The lower arm of our robot is cast aluminium and is held to the shoulder reducer by twelve M8 screws of class 12.9, evenly spaced on a 100 mm circle. Each is tightened to about 30 kN, because the joint sees 1,960 N m at peak. The heads, 13 mm across, would sink into the casting. Design what goes between.

All sizes are from the joint's axis. The heads' side of the arm is a flat face inside a 164 mm round recess. A ridge 8 mm high stands on this face from radius 71 outward, more than half way round. A slot for a locating pin goes through that face between two of the screws, from radius 44 to 56, and should be covered so that the pin can't wander out. A grease port on the axis, M8, must stay free.

The place is dry and closed by a cover. 400 needed a year.

A bare M8 head bears on π/4 × (13² − 9²) = 69 mm², so 30 kN would press the casting with 430 MPa. That is more than cast aluminium stands.

One steel ring under all twelve heads solves it. At 4.76 mm thick it spreads each load to a patch about 22 mm long and 18 wide, some 290 mm², and the pressure falls to about 100 MPa. Twelve loose washers would do less, since they could not cover the slot.

The ring runs from radius 41 to 59. This centres its 18 mm width on the screws and covers the slot with 3 mm to spare at each end. The open middle leaves the grease port free, and outside there are 12 mm of room to the ridge and 23 mm to the recess's edge.

I have it laser cut from S355 sheet, with twelve 9 mm holes. Tumbling takes off the burrs, which would spoil the seating, and zinc plating keeps rust away.

CAD program (build123d, mm):

```python
"""J2 screw ring."""

import math
from typing import NamedTuple
from build123d import *

UP = Rot(0, 0, 0)
PITCH = {3: 0.5, 4: 0.7, 5: 0.8, 6: 1, 8: 1.25, 10: 1.5, 12: 1.75}
CLEARANCE = {3: 3.4, 4: 4.5, 5: 5.5, 6: 6.6, 8: 9, 10: 11, 12: 13.5}
HEAD = {3: (5.5, 2.5), 4: (7, 3), 5: (8.5, 4), 6: (10, 5), 8: (13, 6), 10: (16, 8), 12: (18, 10)}  # ISO 4762: across, key
POINT = 0.3  # a drill's point, in diameters


class Bolts(NamedTuple):
    """Like screws: each place is where a head bears, with z away from the work."""

    places: list
    size: int
    length: float
    grip: float  # from the head to the start of the thread
    through: float = 0  # wall that is tapped right through; 0 for a blind hole

    @property
    def core(self):
        return round(self.size - PITCH[self.size], 1)

    @property
    def thread_depth(self):
        return self.through or math.ceil(self.length - self.grip + 1.6 * PITCH[self.size])

    @property
    def drill_depth(self):
        return self.thread_depth + math.ceil(2 * PITCH[self.size])

    def moved(self, shift):
        return self._replace(places=[shift * place for place in self.places])

    def only(self, *which):
        return self._replace(places=[self.places[k] for k in which])

    def clearances(self):
        hole = rod(CLEARANCE[self.size], -self.grip - 0.5, 0.5)
        return [place * hole for place in self.places]

    def counterbores(self, depth):
        hole = rod(HEAD[self.size][0] + 1.5, 0, depth)
        return [place * hole for place in self.places]

    def threads(self):
        top, r, core = -self.grip, self.size / 2, self.core / 2
        end, floor = top - self.thread_depth, top - self.drill_depth
        blind = [(0, floor - 2 * core * POINT), (core, floor), (core, end), (r, end), (r, top + 0.5), (0, top + 0.5)]
        hole = rod(self.size, end - 0.5, top + 0.5) if self.through else turned(blind)
        return [place * hole for place in self.places]

    def listed(self):
        ends = [[list((place * Pos(0, 0, -self.grip - z)).position) for z in (0, self.thread_depth)] for place in self.places]
        return [{"male": False, "d": self.size, "pitch": PITCH[self.size], "from": a, "to": b} for a, b in ends]


class Cycloid(NamedTuple):
    """Two-stage cycloidal reducer; the carrier's face lies on z = 0 and the motor is above."""

    name: str
    ratio: float
    carrier: int
    body: int
    flange: int
    flange_z: tuple
    length: int
    case_bolts: tuple  # circle, count, size
    carrier_bolts: tuple
    bore: int
    grams: int


def circle_of(at, pcd, count, start=0):
    return [at * Rot(0, 0, start + 360 * k / count) * Pos(pcd / 2, 0, 0) for k in range(count)]


def bolt_circle(at, pattern, length, grip, through=0):
    pcd, count, size = pattern
    return Bolts(circle_of(at, pcd, count, 180 / count), size, length, grip, through)


RV2 = Cycloid("cycloidal reducer, size 80N, 129 to 1, 784 N m, with input gear", 129, 130, 156, 189, (16, 34), 66, (174, 12, 8), (100, 12, 8), 40, 9300)
SCREW_RING = (18, 4.76)  # a steel ring spreads the carrier screws' load: width, thickness


def turned(profile):
    """A body of revolution about z from (radius, z) corners."""
    return Solid.revolve(Face(Wire.make_polygon([(r, 0, z) for r, z in profile])), 360, Axis.Z)


def rod(d, z0, z1):
    return Solid.make_cylinder(d / 2, z1 - z0, Plane.XY.offset(z0))


def spots(bolts, frame=UP):
    """Where screws stand in a sheet that lies in `frame`."""
    return [((p := (frame.inverse() * place).position).X, p.Y) for place in bolts.places]


def pierced(outline, holes=(), windows=()):
    """holes: (diameter, places)."""
    return Face(outline.outer_wire(), [Wire.make_circle(d / 2, Plane((x, y, 0))) for d, places in holes for x, y in places] + [w.outer_wire() for w in windows])


def screw_ring_flat(unit):
    pcd, _, size = unit.carrier_bolts
    holes = [(CLEARANCE[size], spots(bolt_circle(UP, unit.carrier_bolts, 0, 0))), (pcd - SCREW_RING[0], [(0, 0)])]
    return pierced(Face(Wire.make_circle((pcd + SCREW_RING[0]) / 2)), holes)


unit = RV2
outline = screw_ring_flat(unit)
thickness = SCREW_RING[1]
holes = []

with BuildPart() as plate:
    extrude(outline, thickness, dir=(0, 0, 1))
    for d, places in holes:
        with Locations(*places):
            Hole(d / 2)

result = plate.part
```
